Two smooth rollers in a pasta machine must turn at the same speed in opposite directions while the cook varies the distance between their axes from 25.22 to 27.79 mm. This gear sits on the driven shaft and turns an equal one on the other roller, passing on 2 N m. Its seat is a 10.95 mm shaft with two flats 8.6 mm apart. A shoulder bounds the seat on one side, and a fixed steel bracket on the other, 5.6 mm away. A 9 mm spacer stands with its centre 22.7 mm from the shaft's axis. The gear goes on by hand at assembly and runs slowly behind a cover, without later oiling. Planned quantity: 50,000 a year.

The centres move by 2.57 mm, and teeth of module 1 would engage only 2 mm deep. I therefore choose few and long teeth: ten of module 2.625, with a pitch circle of 26.25 mm, near the middle of the range. The tips reach 32.3 mm, so they overlap 4.5 mm at the widest setting and pass the spacer with 2 mm to spare. At the closest, tip and root are still 0.2 mm apart. Each tooth is 0.39 mm thin, or the flanks would jam there. The contact ratio is only about 1 at the widest setting and less than 1 at the closest, estimates to be tested.

The tooth force is 2 N m / 13.1 mm = 152 N. Oval roots spread it, and 3.3 mm of steel lies between root and bore.

Sintered steel filled with oil suits this outline, which is the same from face to face. The bore repeats the shaft's flats with 0.06 mm of play, and a width of 5.2 mm leaves 0.4 mm of float.

The part in CadQuery (millimetres):

```python
"""Drive gear. It slips onto two flats, between their shoulder and the brace."""

from math import acos, cos, pi, radians, sin, tan
import cadquery as cq

ROLLER_JOURNAL_D = 10.95
GEAR_W = 5.2
SLIP = 0.06
ROLLER_GEAR = dict(module=2.625, teeth=10, tip=32.3, root=17.7, thin=0.39, relief=(2.8, 2.06))
DRIVE_SEAT = (ROLLER_JOURNAL_D, 8.6)


def make_gear(bore, module, teeth, tip, root, thin, relief=None):
    """A 20 degree involute spur gear. thin comes off each tooth; relief is the oval that rounds each root; bore is (diameter, across flats)."""
    base = module * teeth / 2 * cos(radians(20))
    involute = lambda r: tan(acos(base / r)) - acos(base / r)
    half = lambda r: (pi * module / 2 - thin) / (module * teeth) + involute(module * teeth / 2) - involute(r)
    flank = [(r * cos(half(r)), r * sin(half(r))) for r in (base + (tip / 2 - base) * (k / 7) ** 2 for k in range(8))]
    foot = (root / 2 - 1, (root / 2 - 1) * tan(half(base)))
    other_flank = [(x, -y) for x, y in reversed(flank)]
    tooth = (
        cq.Workplane("XY")
        .moveTo(*foot)
        .lineTo(*flank[0])
        .spline(flank[1:], includeCurrent=True)
        .threePointArc((tip / 2, 0), other_flank[0])
        .spline(other_flank[1:], includeCurrent=True)
        .lineTo(foot[0], -foot[1])
        .close()
        .extrude(GEAR_W)
    )
    gear = cq.Workplane("XY").circle(root / 2 + (relief[0] if relief else 0)).extrude(GEAR_W)
    for k in range(teeth):
        gear = gear.union(tooth.rotate((0, 0, 0), (0, 0, 1), 360 / teeth * k))
    seat = (
        cq.Workplane("XY")
        .circle(bore[0] / 2)
        .extrude(GEAR_W)
        .intersect(cq.Workplane("XY").box(bore[1], tip, GEAR_W, centered=(True, True, False)))
    )
    gear = gear.cut(seat)
    if relief:
        ovals = (
            cq.Workplane("XY")
            .polarArray(root / 2 + relief[0], 180 / teeth, 360, teeth)
            .ellipse(*relief)
            .extrude(GEAR_W)
        )
        gear = gear.cut(ovals)
    return gear


result = make_gear([size + SLIP for size in DRIVE_SEAT], **ROLLER_GEAR)
```
